The rod carries a stopper's head on a 50 mm piston and houses the damper. Zero is the face that bears on the piston stack, with the head up.

- Bush for a 32 mm rod from 3 to 23; seal and wiper above it, up to 33.5. The rod drops 30 mm through them.
- Below zero: a 3 mm spacer and 6 mm of piston, both bored 14, then a 2.5 mm washer and an M12 nut 10.8 high.
- A rubber ring, 25 x 40 x 3, lies round the rod on the spacer.
- Head: thread M28 x 1.5, seated at 67, with a 32.2 mm recess reaching down to 64.5. The thread ends at 80.
- Damper: 20 mm body, foot at 27, with two 5.4 mm pegs 4 long, 5.5 either side of the axis. It pushes down with 2,060 N.

A pallet pushes sideways with 800 N at 133.5. Yearly need: 3,000.

Sealing, bending and the damper's room all meet here. C45 is turned from both ends, ground and hard-chromed on the sliding face, which has no flat or hole to cut the seal.

The damper's pocket is 20 mm wide, down to 27, and leaves a 6 mm wall. Two blind holes in its floor take the pegs and can hold the rod while nut and head are tightened.

The weakest section on the head's side is the thread relief, 25.7 mm outside and 20 inside. There the push gives 800 × 66.5 / 1,055 = 50 MPa, and the damper's reaction adds 2,060 / 205 = 10.

The full diameter runs up to 65.5, inside the head's recess, so the wiper stays on it with the head down.

The lower end steps to 25 mm for the rubber ring, then to a 14 mm pilot and an M12 thread. The stud is 24.5 mm long, enough for the stack, washer and whole nut.

The model, in CadQuery:

```python
"""Piston rod."""

import cadquery as cq

ROD_D = 32
RUN = 0.05
SLIP = 0.04
LEAD = 0.5
PAD_T = 3
UPPER_PAD = (25, 40)
STUD_D = 14
STUD_PLAIN = 8.5
STUD_L = 24.5
STUD_THREAD = 12
ROD_SHOULDER = 67
NOSE_D = 28
NOSE_L = 10.5
NOSE_RELIEF, STUD_RELIEF = (25.7, 2.5), (9.4, 3)  # diameter, width
DAMPER_D = 20
DAMPER_SEAT = 27
PEG_AT = [(-5.5, 0), (5.5, 0)]
PEG_HOLE_D = 6
PEG_HOLE_DEEP = 6


def half_section(points):
    """(radius, z) points as a closed profile to revolve about z."""
    return cq.Workplane("XZ").polyline(points).close()


def ring(inner, outer, z, height):
    return cq.Workplane("XY", origin=(0, 0, z)).circle(outer / 2).circle(inner / 2).extrude(height)


def drilling(d, depth, point=0.3):
    """A hole down from the origin that ends in a 118 degree point."""
    points = [(0, 1), (d / 2, 1), (d / 2, -depth), (0, -depth - point * d)]
    return half_section(points).revolve(360, (0, 0), (0, 1))


ROD_TOP = ROD_SHOULDER + NOSE_L
ROD_STUD = [(STUD_THREAD / 2 - 1.2, -STUD_L), (STUD_THREAD / 2, 1.2 - STUD_L), (STUD_THREAD / 2, -STUD_PLAIN), ((STUD_D - SLIP) / 2 - LEAD, -STUD_PLAIN),
            ((STUD_D - SLIP) / 2, 1.5 - STUD_PLAIN), ((STUD_D - SLIP) / 2, 0), (UPPER_PAD[0] / 2, 0), (UPPER_PAD[0] / 2, PAD_T), ((ROD_D - RUN) / 2, PAD_T)]
ROD_NOSE = [((ROD_D - RUN) / 2, ROD_SHOULDER - 1.5), ((ROD_D - RUN) / 2 - LEAD, ROD_SHOULDER), (NOSE_D / 2, ROD_SHOULDER), (NOSE_D / 2, ROD_TOP - 1), (NOSE_D / 2 - 1, ROD_TOP)]
ROD_POCKET = [(DAMPER_D / 2 + LEAD, ROD_TOP), (DAMPER_D / 2, ROD_TOP - LEAD), (DAMPER_D / 2, DAMPER_SEAT)]

part = (
    half_section([(0, -STUD_L), *ROD_STUD, *ROD_NOSE, *ROD_POCKET, (0, DAMPER_SEAT)])
    .revolve(360, (0, 0), (0, 1))
    .cut(ring(STUD_RELIEF[0], STUD_D, -STUD_PLAIN - STUD_RELIEF[1], STUD_RELIEF[1]))
    .cut(ring(NOSE_RELIEF[0], ROD_D, ROD_SHOULDER, NOSE_RELIEF[1]))
)
for at in PEG_AT:
    part = part.cut(drilling(PEG_HOLE_D, PEG_HOLE_DEEP).translate((*at, DAMPER_SEAT)))

result = part
```
